Two lead batteries have to slide out of a vehicle's end together. Design what they stand on.

Datum: the middle of the pair, z = 0 on top of the runners. Each battery is 169 wide (x), 260 deep (y) and 211 high, and weighs 22 kg; their centres are at x ±84.5. Two plastic runners, 20 wide, lie along y at x ±189, with nothing between them. A hold-down strap has feet 40 wide on the same lines. One M6 screw at each of (±189, −25) passes down through foot, your part and runner.

On the way out, toward −y, the load passes over a sill that lies 3 mm below z = 0. There is room for 430 in width, and for 140 from the datum toward −y. They are pulled out by hand for service. 120 a year.

The 44 kg hangs between two runners 378 apart, so this is a short beam as well as a tray. A flat 3 mm sheet would sag about 2.6 mm. Two edges turned up to 22 mm, running from runner to runner, cut that to about 0.1 mm, and they also stop the batteries from sliding along y.

The lips stand 266 apart inside. That leaves 3 mm at each end of a 260 battery, which is also the inside bend radius, so the blocks stand flat and not on the bends.

The sheet is 406 wide and reaches 14 mm beyond the centres of its two 6.6 mm screw holes. Its underside is plain, with nothing to catch on the sill. I use 304 because it slides bare: paint would rub off on the runners. It is laser-cut, with two bends. The 44 kg are pulled out by the front lip, where 34 mm at each end stand free of the batteries for the fingers. With the tray's own 3 kg that takes about 140 N at a friction of 0.3, and an edge left as the laser cuts it could cut the fingers. So the sheet's whole outline, along the lips and round both ends, is rounded to 0.5 mm on both faces before it is bent, and the two holes are deburred.

The part in CadQuery (millimetres):

```python
"""Battery tray."""

import cadquery as cq

CLEAR = {2.5: 2.9, 3: 3.4, 4: 4.5, 5: 5.5, 6: 6.6, 8: 9, 12: 13.5}


def pair(x, y):
    return [(-x, y), (x, y)]


SKIN = 3
BATTERY = (169, 260, 211)
STRAP_SCREWS = pair(189, -25)
EDGE = 0.5  # rounds the laser-cut outline, for the fingers that pull the tray out; the holes are only deburred


def trough(width, height, radius):
    """A block along x with its two long bottom edges rounded."""
    return (
        cq.Workplane("XY")
        .box(2 * half, width, height, centered=(True, True, False))
        .edges("|X and <Z")
        .fillet(radius)
    )


y, half = BATTERY[1] / 2 + 1.5 * SKIN, STRAP_SCREWS[1][0] + 14

# a bent sheet, with an inside radius of one thickness
tray = trough(2 * y + SKIN, 22, 2 * SKIN).cut(
    trough(2 * y - SKIN, 22 - SKIN, SKIN).translate((0, 0, SKIN))
)
tray = tray.edges("<X or >X or >Z").fillet(EDGE)
tray = tray.cut(cq.Workplane("XY").pushPoints(STRAP_SCREWS).circle(CLEAR[6] / 2).extrude(SKIN))

result = tray
```
